The only control on a window cleaning robot is one push button in its domed lid, pressed with a wet thumb.

Heights are taken from the lower end of the lid's guide:
- The guide is an opening 23.4 x 13.9 mm with round ends, about 4.2 mm tall in the middle, ending flush with the lid's outside. The lid curves there with radii of 690 mm lengthwise and 215 mm across. The guide's middle lies 72.5 mm lengthwise from the lid's highest point, so the lid slopes by 6° there, and the guide is 2.9 mm tall at its outer end and 5.3 mm at its inner end.
- A tact switch sits under the middle. Its plunger's top is 1.0 mm below the datum and carries a foam pad 1.5 mm thick.
- The switch's body, 6 mm square, reaches up to 1.8 mm below the datum.
- It clicks at 1.6 N after 0.25 mm.
- The button must not fall out, whichever way the robot hangs.
- It goes in from inside the lid, before the switch.
- 60,000 are needed a year.

Since the button goes in from inside, a flange can hold it: 1.3 mm wider than the body all round and 1.2 mm thick, it stops against the lower end of the guide. The switch closes the way back.

The body is 23 x 13.5 mm, with 0.2 mm of play on each side at the flange, and tapers by 1° upward. Its top follows the lid's curve and stands 0.2 mm proud, so that a thumb can find it.

Inside it is hollow, with a 1.5 mm top and walls of about 1.3 mm, which avoids sink marks on the visible face. A stem in the middle, 2.7 mm across at its tip, ends level with the datum. There it squeezes the foam pad by 0.5 mm: tolerances in lid, board and switch are taken up without rattle. The hollow is 10.9 mm wide, so the flange passes round the switch's 6 mm body.

The stem is hollow too, with a bore of 1.2 mm. A solid one, 2.4 mm across at its tip, would press the pad with the same area, but it would be 2.5 mm thick where it meets the 1.5 mm top, and would leave a sink mark in the middle of the visible face: about 0.9 mm, 60% of the top, is the most that avoids one. The hollow stem's wall is 0.75 mm thick at the tip and 0.85 mm at the top. A cross of two 0.8 mm ribs would be over 1.2 mm thick where they cross.

It is moulded in ABS, parting round the flange where no line shows.

CAD program (build123d, mm):

```python
"""Button."""

import math
from functools import cache
from build123d import *

AXLE_X = 72.5  # each wheel's axis from the middle
BODY_R = 68.5  # round ends of the housing, at the seam
DRAFT = 1
TOP_Z, DOME_LONG_R, DOME_CROSS_R = 81, 690, 215
BUTTON_X = -72.5
BUTTON_L = 23
BUTTON_W = 13.5
SLEEVE_Z = 73  # lower end of the button's guide
CUT, KEEP = Mode.SUBTRACT, Mode.INTERSECT


def tan(angle):
    return math.tan(math.radians(angle))


def drafted(outline, z0, z1, lean=DRAFT):
    """The outline at z0, narrowing toward z1."""
    solids = []
    for face in outline.faces():
        prism = Solid.extrude(face.moved(Pos(0, 0, z0)), (0, 0, z1 - z0))
        sides = [f for f in prism.faces() if abs(f.normal_at().Z) < 0.5]
        solids.append(prism.draft(sides, Plane((0, 0, z0), z_dir=(0, 0, z1 - z0)), lean) if lean else prism)
    return solids


def posts(places, d, z0, z1, lean=DRAFT):
    """Round bosses or core pins, d across at z0 and narrowing toward z1."""
    high = abs(z1 - z0)
    planes = [Plane((p[0], p[1], z0), z_dir=(0, 0, z1 - z0)) for p in places]
    return [Solid.make_cone(d / 2, d / 2 - high * tan(lean), high, p) if lean else Solid.make_cylinder(d / 2, high, p) for p in planes]


def bosses(places, d, root, tip):
    """Bosses that are d across at their tips."""
    return posts(places, d, tip, root, -DRAFT)


def stadium(r, half=AXLE_X, x=0):
    with BuildSketch() as plan:
        with Locations((x, 0)):
            SlotCenterToCenter(2 * half, 2 * r)
    return plan.sketch


def dome_z(x, y=0):
    return TOP_Z - x * x / (2 * DOME_LONG_R) - y * y / (2 * DOME_CROSS_R)


@cache
def dome(drop=0):
    """All that lies under the cover's crown, lowered by drop."""
    a, b = AXLE_X + BODY_R + 5, BODY_R + 5
    sag_x, sag_y = TOP_Z - dome_z(a), TOP_Z - dome_z(0, b)
    poles = [[(i * a, j * b, TOP_Z - drop + (-sag_x if i else sag_x) + (-sag_y if j else sag_y)) for j in (-1, 0, 1)] for i in (-1, 0, 1)]
    return Solid.extrude(Face.make_bezier_surface(poles), (0, 0, -TOP_Z))


def button_plan(grow=0):
    return stadium(BUTTON_W / 2 + grow, (BUTTON_L - BUTTON_W) / 2, BUTTON_X)


with BuildPart() as button:
    add(drafted(button_plan(), SLEEVE_Z, TOP_Z))
    add(dome(-0.2), mode=KEEP)
    add(drafted(button_plan(1.3), SLEEVE_Z, SLEEVE_Z - 1.2, 0))  # the flange keeps it in the cover
    add(drafted(button_plan(-1.3), SLEEVE_Z - 1.2, TOP_Z)[0] & dome(1.3), mode=CUT)
    add(bosses([(BUTTON_X, 0)], 2.7, dome_z(BUTTON_X) - 0.6, SLEEVE_Z))
    add(posts([(BUTTON_X, 0)], 1.2, SLEEVE_Z, dome_z(BUTTON_X) - 1.3), mode=CUT)  # a solid stem would leave a sink mark

result = button.part
```
